This bolt holds a crawler's recoil spring compressed, at 98 kN, between the grease cylinder in front and a loose seat behind. Without it the spring would fly out as soon as the idler comes off, so it must not fail.

Count from the cylinder's rear face, where there is an M30 × 2 thread, 44 mm deep. The bolt passes a stop tube with a 44 mm bore and then the seat, whose bore is 37 mm. The seat's rear face lies at 707 mm. There an M30 × 2 nut, 25.6 mm high, and a 15 mm lock nut hold it.

In a blow the cylinder and the bolt move 40 mm back while the seat stands still, so the bolt slides through it. The load then drops, and comes back as the spring returns. Mud can reach it. 200 a year.

The thinnest section sets the strength. Next to each thread a relief, 27 mm thick and 5 mm wide, lets the thread end cleanly. Its 573 mm² bears 98,000 / 573 = 171 MPa. Quenched and tempered 42CrMo4 leaves a wide margin for the jerk when the spring returns, and this bolt should have one. In a sharp corner, though, a load that comes and goes can start a crack, so both corners of each relief have a 1 mm radius. The one at the front shoulder is 29 mm across at the cylinder's face, where the thread's core hole is only 27.8 mm wide. The cylinder's designer is therefore asked for a countersink to 30 mm at the mouth of that thread, which clears it.

Between the threads the shank is 36 mm thick. It slides in the seat's 37 mm bore on a smooth surface, so no thread rubs there in a blow, and its front shoulder seats on the cylinder's face.

The shank is 697 mm long and ends 10 mm short of the nut's seat. The nut thus always draws up on the seat and not on the end of its thread. The rear end is 56 mm long, which takes both nuts with 5 mm to spare. The front end enters the cylinder by 40 mm. It is turned from bar and blackened.

CAD program (FreeCAD, mm):

```python
"""Spring bolt."""

import FreeCAD as App
import Part
from FreeCAD import Vector

REACTION_Y = 1220
SPRING_FITTED = 690
HEAD_L = 175
CYLINDER_L = 235
FLANGE_T = 25
SEAT_T = 25
SEAT_SPIGOT_L = 27
STUD_D, STUD_THREAD_D, STUD_PITCH, STUD_FRONT, STUD_REAR, STUD_RELIEF = 36, 30, 2, 40, 56, 5
SEAT_Y = REACTION_Y - SEAT_T
CYLINDER_Y = SEAT_Y - SPRING_FITTED - FLANGE_T - HEAD_L
NUT_Y = REACTION_Y + SEAT_SPIGOT_L
STUD_SHANK = NUT_Y - 2 * STUD_RELIEF - CYLINDER_Y - CYLINDER_L
STUD_RELIEF_D = STUD_THREAD_D - 1.5 * STUD_PITCH
STUD_RELIEF_R = 1  # in both corners of each relief, against fatigue cracks


def stud_end(length):
    """From the shank's shoulder: relief, thread and chamfer."""
    return [(STUD_RELIEF_D / 2, 0), (STUD_RELIEF_D / 2, STUD_RELIEF), (STUD_THREAD_D / 2, STUD_RELIEF), (STUD_THREAD_D / 2, length - STUD_PITCH), (STUD_THREAD_D / 2 - STUD_PITCH, length), (0, length)]


outline = [*[(r, -z) for r, z in reversed(stud_end(STUD_FRONT))], (STUD_D / 2, 0), (STUD_D / 2, STUD_SHANK), *[(r, STUD_SHANK + z) for r, z in stud_end(STUD_REAR)]]

section = Part.Face(Part.makePolygon([Vector(r, 0, z) for r, z in outline + outline[:1]]))
piece = section.revolve(Vector(0, 0, 0), Vector(0, 0, 1), 360)
corners = [e for e in piece.Edges if isinstance(e.Curve, Part.Circle) and abs(e.Curve.Radius - STUD_RELIEF_D / 2) < 0.01]
piece = piece.makeFillet(STUD_RELIEF_R, corners)

result = piece
Part.show(result)
```
